A robot arm stands on a pedestal, and this piece is the pedestal's upper end. The arm's base has a flange 343 mm square and 20 mm thick, held by four M16 screws on a 300 mm square; they are 50 mm long, with 3 mm washers under their heads. Below, centred on the same axis, is an upright steel tube of 273 mm outside diameter and 8 mm wall. The arm can tilt its base in any direction, with 3.2 kN·m in work and 4.5 in a crash. It works indoors in a dusty booth, and 3,000 are needed a year.

The piece joins a square of screws to a round tube that stands inside it, so its corners work as cantilevers. S235 plate welds readily to the tube, with a fillet all round.

With the crash's tilt across a diagonal, one screw pulls 4,500 / 0.424 = 10.6 kN, 76 mm outside the tube. The corner is 225 mm wide at the tube, so 20 mm of thickness bears about 54 MPa. Strength would allow a thinner plate, but the M16 threads are cut straight into it, and 20 mm gives them 1.25 diameters. The screws reach 27 mm below the flange, so they fill the thread and come out 7 mm underneath, clear of the tube.

At 352 mm square the plate shows a narrow rim round the flange. The outline and a 60 mm hole that vents the weldment are cut by laser. The threads are drilled and tapped after welding, so that heat can't shift them.

The model, in CadQuery:

```python
"""Top plate."""

import cadquery as cq

PLATE = 20
TOP_PLATE = 352
FEET = [(u, v) for u in (-150, 150) for v in (-150, 150)]

result = (
    cq.Workplane("XY")
    .box(TOP_PLATE, TOP_PLATE, PLATE, centered=(True, True, False))
    .edges("|Z")
    .fillet(8)
    .faces(">Z")
    .workplane(origin=(0, 0, PLATE))
    .hole(60)  # the hole vents the weldment
    .faces(">Z")
    .workplane(origin=(0, 0, PLATE))
    .pushPoints(FEET)
    .hole(16)
)
```
